Two plastic side covers of a hospital robot need something firm to screw to, halfway up its skirt. The support hangs on the back of an upright aluminium post, 80 mm wide, with T-slots for M5 nuts 20 mm either side of its middle. Two 4 mm dowels stand 4 mm proud on the post's centre line, 15 mm above and below the datum height. The covers' bosses bear on faces 134 mm left and right of the centre. Their M3 screws come in from the sides, 19 mm ahead of the post's back face and 11 mm above and below the datum. Someone leaning on a cover can push each end fore or aft with 50 N. Build quantity is 20 a year.

A strip across the post with its ends turned forward puts both screw faces in one piece. Laser-cut and folded 3 mm mild steel needs no tooling, and 3 mm is enough for an M3 thread cut straight into the sheet, so no nuts are needed. It is zinc-plated.

The strip is 46 mm high, which leaves room round the pair of screws 22 mm apart. Two slots, 64 by 22 mm, leave 24 mm of its height. That is the weakest place: 50 N × 75 mm / 36 mm³ = 104 MPa, under half the steel's yield.

Two M5 screws clamp it to the post. Screws in T-slots could slide or let it tilt, so two 4.1 mm holes go over the dowels and fix its height within 0.05 mm. They are drilled with play, which still lets the strip tilt a little: 0.1 mm × 134 mm / 30 mm = 0.45 mm up or down at the covers' screws, and the covers' own 3.4 mm clearance holes absorb only 0.2 mm. So the M5 screws stay just loose until all four cover screws are in, and are tightened last, from behind.

CAD program (build123d, mm):

```python
"""Skirt rib. x is forward, y left and z up from the datum height; the back face of the post (the mast) lies at x = -12."""

import math
from build123d import *

X, Y, Z = Vector(1, 0, 0), Vector(0, 1, 0), Vector(0, 0, 1)
SIDES = (1, -1)  # left, right
cap_pitch = 22
shell_m = 3
sheet_t = 3
mast_x = 8
mast_d = 40
slot_pitch = 40
mast_back = mast_x - mast_d / 2
mast_slot_y = slot_pitch / 2
dowel_slip = 4.1
mast_dowel_pitch = 30
rib_h = 46
rib_x = 7
skirt_rib_y = 134
CLEAR = {2: 2.4, 2.5: 2.9, 3: 3.4, 4: 4.5, 5: 5.5, 6: 6.6, 8: 9}


def outline(points):
    """A face in XY through points (x, y), or (x, y, radius) at a rounded corner."""
    spots, corners = [Vector(*p[:2]) for p in points], []
    for k, (point, here) in enumerate(zip(points, spots)):
        if len(point) < 3:
            corners.append([here])
            continue
        back, on = (spots[k - 1] - here).normalized(), (spots[(k + 1) % len(spots)] - here).normalized()
        half, r = math.radians(back.get_angle(on)) / 2, point[2]
        corners.append([here + back * r / math.tan(half), here + (back + on).normalized() * (r / math.sin(half) - r), here + on * r / math.tan(half)])
    edges = []
    for corner, following in zip(corners, corners[1:] + corners[:1]):
        if len(corner) == 3:
            edges.append(Edge.make_three_point_arc(*corner))
        if (following[0] - corner[-1]).length > 1e-6:
            edges.append(Edge.make_line(corner[-1], following[0]))
    face = Face(Wire(edges))
    return face if face.normal_at().Z > 0 else -face


def oblong(x0, x1, y0, y1, r=0):
    return outline([(x, y, r) if r else (x, y) for x, y in ((x0, y0), (x1, y0), (x1, y1), (x0, y1))])


def folded(points, t, r=None):
    """The section of a sheet folded square along its middle line, with inside radius r."""
    r, line, sides = r or t, [Vector(*p) for p in points], {1: [], -1: []}
    ways = [(b - a).normalized() for a, b in zip(line, line[1:])]
    for k, here in enumerate(line):
        before, after = ways[max(k - 1, 0)], ways[min(k, len(ways) - 1)]
        turn = before.cross(after).Z
        out = Z.cross(before + after if turn else before) * t / 2
        for side, found in sides.items():
            spot = here + out * side
            found.append((spot.X, spot.Y, r if turn * side > 0 else r + t) if turn else (spot.X, spot.Y))
    return outline(sides[1] + sides[-1][::-1])


def prism(face, axis, start, end):
    """A sketch extruded along an axis. The sketch lies in (y, z) for X, in (x, z) for Y and in (x, y) for Z."""
    plane = Plane.YZ if axis is X else Plane.XZ if axis is Y else Plane.XY
    return Solid.extrude(Pos(axis * start) * (plane * face), axis * (end - start))


def rod(start, way, d, length):
    return Solid.make_cylinder(d / 2, length, Plane(start, z_dir=way))


def cut(*tools):
    add(list(tools), mode=Mode.SUBTRACT)


def drill(points, way, d, depth):
    cut(*(rod(p, way, d, depth) for p in points))


def pair(z):
    return z - cap_pitch / 2, z + cap_pitch / 2


def mast_dowels(x, *zs):
    """Centres of the two dowels that the strip hangs on, above and below each height in zs."""
    return [(x, 0, z + s * mast_dowel_pitch / 2) for z in zs for s in SIDES]


web_x = mast_back - sheet_t
screw_x = rib_x
face_y = skirt_rib_y

web, y = web_x + sheet_t / 2, face_y - sheet_t / 2
with BuildPart() as p:
    add(prism(folded([(screw_x + 10, -y), (web, -y), (web, y), (screw_x + 10, y)], sheet_t), Z, -rib_h / 2, rib_h / 2))
    drill([(web_x, s * mast_slot_y, 0) for s in SIDES], X, CLEAR[5], sheet_t)
    drill(mast_dowels(web_x, 0), X, dowel_slip, sheet_t)
    drill([(screw_x, s * y - 3, z) for s in SIDES for z in pair(0)], Y, shell_m, 6)
    cut(*(prism(oblong(*sorted((s * 48, s * (face_y - 22))), -11, 11, 11), X, web_x, web_x + sheet_t) for s in SIDES))

result = p.part
```
